- Two lengths of a sheet-metal housing wall butt together. This part keeps their faces flush at the joint.
- Datum: the joint line on the wall's inner face, 50 mm below the top edge.
- The walls are 1.9 mm thick. Each has a 4.5 mm hole, 20 mm from the joint at the datum's height. Only the outside can be reached once the second wall is on.
- Room inside: 170 mm along the wall to each side, and 20 mm inward, where a slide passes.
- Load: a person leaning on the joint with 100 N, of which half crosses from one wall to the other.
- Indoors, dry.
- One for each housing, 20 a year.

A flat strip behind the joint is enough, provided that it can be fastened from outside. It is 80 × 30 mm, laser-cut from 1.9 mm steel sheet, tumbled and zinc plated.

Two 5.4 mm holes, 40 mm apart, take self-clinching M4 nuts, so nobody has to hold a nut inside the housing. The strip goes onto one wall first, and the other wall is then screwed to it.

Each end runs 20 mm past its screw and bears on the wall there, which gives the strip the leverage to hold the faces in line. With 50 N acting 20 mm from a screw, the section beside its hole sees 1,000 / (24.6 × 1.9² / 6) = 68 MPa. Strip and nuts stand about 4 mm inward, clear of the slide.

The model, in build123d:

```python
"""Wall splice."""

import math
from build123d import *

UP = (0, 0, 1)
HANGING = (Align.CENTER, Align.CENTER, Align.MAX)
SIDES = (-1, 1)


def frame(origin, z, x=None):
    """A place whose z points the given way."""
    return Location(Plane(origin=origin, z_dir=z, x_dir=x))


def spots(way, points):
    """Places of screws or holes: heads toward way, shanks away from it."""
    return [frame(p, way) for p in points]


def sunk(places, depth):
    return [p * Pos(0, 0, -depth) for p in places]


CLINCH = {3: (4.2, 6.3, 1.5), 4: (5.4, 7.9, 2)}  # self-clinching nuts: hole, body, height
HOUSING_T = 1.9
SPLICE_L = 80
SPLICE_W = 30
SPLICE_SCREWS = spots(UP, [(s * 20, 0, HOUSING_T) for s in SIDES])


def drill(d, depth, places):
    with Locations(*places):
        Cylinder(d / 2, depth, align=HANGING, mode=Mode.SUBTRACT)


def clinch_holes(m, places):
    drill(CLINCH[m][0], HOUSING_T + 0.4, sunk(places, -0.2))


def path(points, radii):
    """The edges of a line through points whose inner corners are rounded."""
    points, edges = [Vector(*p) for p in points], []
    last = points[0]
    for before, corner, after, r in zip(points, points[1:], points[2:], radii):
        a, b = (before - corner).normalized(), (after - corner).normalized()
        half = math.radians(a.get_angle(b)) / 2
        start, stop = corner + a * (r / math.tan(half)), corner + b * (r / math.tan(half))
        if (start - last).length > 1e-6:
            edges.append(Edge.make_line(last, start))
        if r:
            edges.append(Edge.make_three_point_arc(start, corner + (a + b).normalized() * (r / math.sin(half) - r), stop))
        last = stop
    return edges + ([Edge.make_line(last, points[-1])] if (points[-1] - last).length > 1e-6 else [])


def outline(points, radii, plane=Plane.XY):
    """A closed face through points, with a radius at each of them."""
    start = (Vector(*points[0]) + Vector(*points[-1])) / 2
    face = Face(Wire(path([tuple(start), *points, tuple(start)], radii)))
    return plane * (face if face.normal_at().Z > 0 else -face)


def box(xs, ys, r=0, plane=Plane.XY):
    return outline([(xs[0], ys[0]), (xs[1], ys[0]), (xs[1], ys[1]), (xs[0], ys[1])], [r] * 4, plane)


def both(half):
    return -half, half


with BuildPart() as part:
    extrude(box(both(SPLICE_L / 2), both(SPLICE_W / 2), 3), -HOUSING_T)
    clinch_holes(4, sunk(SPLICE_SCREWS, HOUSING_T))

result = part.part
```
